A roller door's curtain winds onto a steel tube that is too thin for it. Collars on the tube carry the curtain at the right radius and hold the pins that pull it. They work in pairs, five pairs a door.

- Tube: 101.6 mm outside, 2 mm wall; it may be drilled.
- Pin: 8 mm, parallel to the tube, 79 mm from its axis. It passes through both collars of a pair, with a 100 mm wide link between them.
- Under the link there is room up to 62 mm from the axis.
- Curtain: hinge lines 77 mm apart, starting about 82 mm from the axis. Its back lies 5.5 mm inside the hinge line, and each turn lies 13.5 mm further out than the last.
- Worst load on one collar: 490 N at the pin, 35 N m about the tube.
- They slide on from the tube's end.

Yearly need: 40,000.

The rim has to be a spiral. If it were round, the second turn of curtain would climb a step where it meets the first. The rim starts at 75.6 mm, just inside the curtain's back, and rises 13 mm in one turn, close to the 13.5 mm layer.

A spiral with a hub and a pin hole is a moulding at this number, in PA6. The rim is 20 mm wide. Behind a 3 mm web it is cored out, leaving a 2.8 mm rim wall and 1.8 mm ribs, so no thick lump has to cool. A boss round the pin hole keeps the full 20 mm of bearing.

The hub is 36 mm long and stands out on one side, so that a blind rivet can be set beside the rim. It stays below 56 mm from the axis, clear of the link. The rivet sits opposite the pin, on a flat, and 35 N m loads it with about 690 N in shear. The bore is 0.3 mm over the tube's radius at its tight end.

The model, in CadQuery:

```python
"""Collar. Its rim rises by one layer in a turn, so that the second layer runs onto the first."""

from math import cos, hypot, radians, sin, tan
import cadquery as cq

SHAFT_D = 101.6
COIL_R, LAYER, PIN_R = 82, 13.5, 79  # start of the coil, its rise in one turn, circle of the arm pins
PIN_D = 8
COLLAR_W, COLLAR_HUB, COLLAR_RIVET, COLLAR_BOSS = 20, 36, 28, SHAFT_D / 2 + 4.5
WEB = 3
DRAFT = 0.6  # of the mouldings
CLEAR = 5
SLOPE = tan(radians(DRAFT))


def polar(r, angle):
    return r * cos(radians(angle)), r * sin(radians(angle))


bore, hub = SHAFT_D / 2 + 0.3, SHAFT_D / 2 + 3.4
rim = [polar(COIL_R - 7.5 + (LAYER - 0.5) * a / 360, a) for a in range(30, 391, 60)]

outline = (
    cq.Sketch()
    .arc(rim[0], rim[1], rim[2])
    .arc(rim[2], rim[3], rim[4])
    .arc(rim[4], rim[5], rim[6])
    .segment(rim[6], rim[0])
    .assemble()
    .reset()
    .vertices()
    .filter(lambda v: v.X > COIL_R / 2)
    .fillet(4)
    .reset()
)
collar = cq.Workplane("XY").placeSketch(outline).extrude(COLLAR_W, taper=DRAFT)

# pockets between the ribs, narrowing towards the web
edge = next(iter(outline)).outerWire()
pockets = cq.Sketch().face(edge.offset2D(-2.8)[0]).circle(hub, mode="s")
for angle in (0, 45, 90, 135):
    pockets.rect(3 * COIL_R, 1.8, angle=angle, mode="s")
pockets.push([(PIN_R, 0)]).circle(PIN_D / 2 + 3, mode="s").reset().clean()
pockets.vertices().filter(lambda v: hypot(v.X, v.Y) < hub + 1).fillet(1.2).reset()
for pocket in pockets:
    top = pocket.outerWire()
    floor = top.offset2D(-(COLLAR_W - WEB) * SLOPE, "intersection")[0]
    collar = collar.cut(
        cq.Solid.makeLoft(
            [top.moved(cq.Location((0, 0, COLLAR_W))), floor.moved(cq.Location((0, 0, WEB)))],
            True,
        )
    )

collar = collar.union(
    cq.Workplane(
        obj=cq.Solid.makeCone(
            hub,
            hub - (COLLAR_HUB - COLLAR_W) * SLOPE,
            COLLAR_HUB - COLLAR_W,
            pnt=cq.Vector(0, 0, COLLAR_W),
        )
    )
)

# flat under the rivet's head
boss = (
    cq.Workplane("XY", origin=(-SHAFT_D / 2, 0, WEB))
    .rect(2 * (COLLAR_BOSS - SHAFT_D / 2 + (COLLAR_RIVET - WEB) * SLOPE), 12)
    .extrude(COLLAR_HUB - WEB, taper=DRAFT)
)
rivet = (
    cq.Workplane("YZ", origin=(-SHAFT_D / 2, 0, COLLAR_RIVET))
    .circle(CLEAR / 2)
    .extrude(6, both=True)
)
collar = (
    collar.union(boss)
    .cut(cq.Solid.makeCone(bore + COLLAR_HUB * SLOPE, bore, COLLAR_HUB))
    .cut(
        cq.Solid.makeCone(
            PIN_D / 2 + 0.2,
            PIN_D / 2 + 0.2 + COLLAR_W * SLOPE,
            COLLAR_W,
            pnt=cq.Vector(PIN_R, 0, 0),
        )
    )
    .cut(rivet)
)

result = collar
```
